A robotic mower has a small touchscreen on a face that slopes at 45° near its tail, and this part is the flap that shields the glass from rain, clippings and knocks. Measured from the middle of the glass, which is 30 mm along the slope, 84 mm across and stands 3 mm proud, the hinge axis lies 25.4 mm down the slope and 7.1 mm above the face. Two 2 mm slotted spring pins (ISO 8752) sit in lugs whose inner faces are 34.3 mm either side of the middle. The flap is opened by hand through at least 160°, must not touch the glass when shut, and must not hold water. It lives outdoors; 3,000 are needed a year.

The flap is a shallow lid, 37 × 94 mm outside and 7.1 mm high, so that its top lies level with the hinge axis. A 2 mm roof leaves about 2 mm of air over the glass. I mould it in polycarbonate, which takes knocks that would crack a more brittle plastic.

Rain that gets under the upper edge has to leave again, so the lower wall stands 3.5 mm clear of the face over 85 mm of its length. Two flat arms, 8 mm wide and 2.4 mm thick, carry the roof on to 6 mm barrels at the axis. They end 34 mm from the middle, just inside the lugs. The 2.5 mm pin holes are drilled after moulding, which saves two thin side cores. Beyond the lugs a 2 mm spring pin opens to between 2.3 and 2.4 mm. Holes of 2.2 mm would be 0.1 to 0.2 mm too small for it, so it would bind in the barrels and keep the polycarbonate under a stress that can crack it. At 2.5 mm the pin has 0.1 to 0.2 mm of play, and 1.75 mm of wall is left round the holes. The walls lean by 2° for release.

The model, in build123d:

```python
"""Display cover. Its origin lies on the sloping face, 1.5 mm up the slope from the middle of the glass; x points down the slope, z out of the face."""

import math
from build123d import *

SIDES = (-1, 1)
DRAFT = 1
SCREEN_AT, SCREEN, SCREEN_MID = (77, 0, 205), (30, 84), 1.5
COVER_PIN = (101, 191)
COVER_KNUCKLE_Y = 30
HINGE_PIN = (2, 12)
SLOPE = Plane(SCREEN_AT, (1, 0, -1), (1, 0, 1))
UP = Vector(0, 0, 1)


def tan(degrees):
    return math.tan(math.radians(degrees))


def peg(d, high, at=(0, 0, 0), way=UP, draft=DRAFT):
    """A boss or a cored hole: d across at its root, narrowing along its way."""
    plane = Plane(at, z_dir=way)
    return Solid.make_cone(d / 2, d / 2 - high * tan(draft), high, plane) if draft else Solid.make_cylinder(d / 2, high, plane)


def rod(d, long, at=(0, 0, 0), way=UP):
    return peg(d, long, at, way, 0)


COVER_HINGE = SLOPE.to_local_coords(Vector(COVER_PIN[0], 0, COVER_PIN[1]))
drilled = True

with BuildPart() as cover:
    with BuildSketch(Plane((SCREEN_MID, 0, 0))):
        RectangleRounded(SCREEN[0] + 7, SCREEN[1] + 10, 4)
    extrude(amount=COVER_HINGE.Z, taper=2)
    with BuildSketch(Plane((SCREEN_MID, 0, 0))):
        RectangleRounded(SCREEN[0] + 3, SCREEN[1] + 6, 2)
    extrude(amount=COVER_HINGE.Z - 2, taper=2, mode=Mode.SUBTRACT)
    with BuildSketch(Plane((SCREEN[0] / 2 + 4, 0, 0))):  # the lower wall stands clear, so that rain runs out
        Rectangle(8, SCREEN[1] + 1)
    extrude(amount=3.5, taper=2, mode=Mode.SUBTRACT)
    for side in SIDES:
        with Locations((SCREEN[0] / 2 + 4, side * COVER_KNUCKLE_Y, COVER_HINGE.Z)):
            Box(COVER_HINGE.X - SCREEN[0] / 2 - 4, 8, 2.4, align=(Align.MIN, Align.CENTER, Align.MAX))
        add(rod(6, 8, COVER_HINGE + Vector(0, side * COVER_KNUCKLE_Y - 4), (0, 1, 0)))
        if drilled:
            add(rod(HINGE_PIN[0] + 0.5, 8, COVER_HINGE + Vector(0, side * COVER_KNUCKLE_Y - 4), (0, 1, 0)), mode=Mode.SUBTRACT)  # beyond its lug the spring pin opens to as much as 2.4

result = cover.part
```
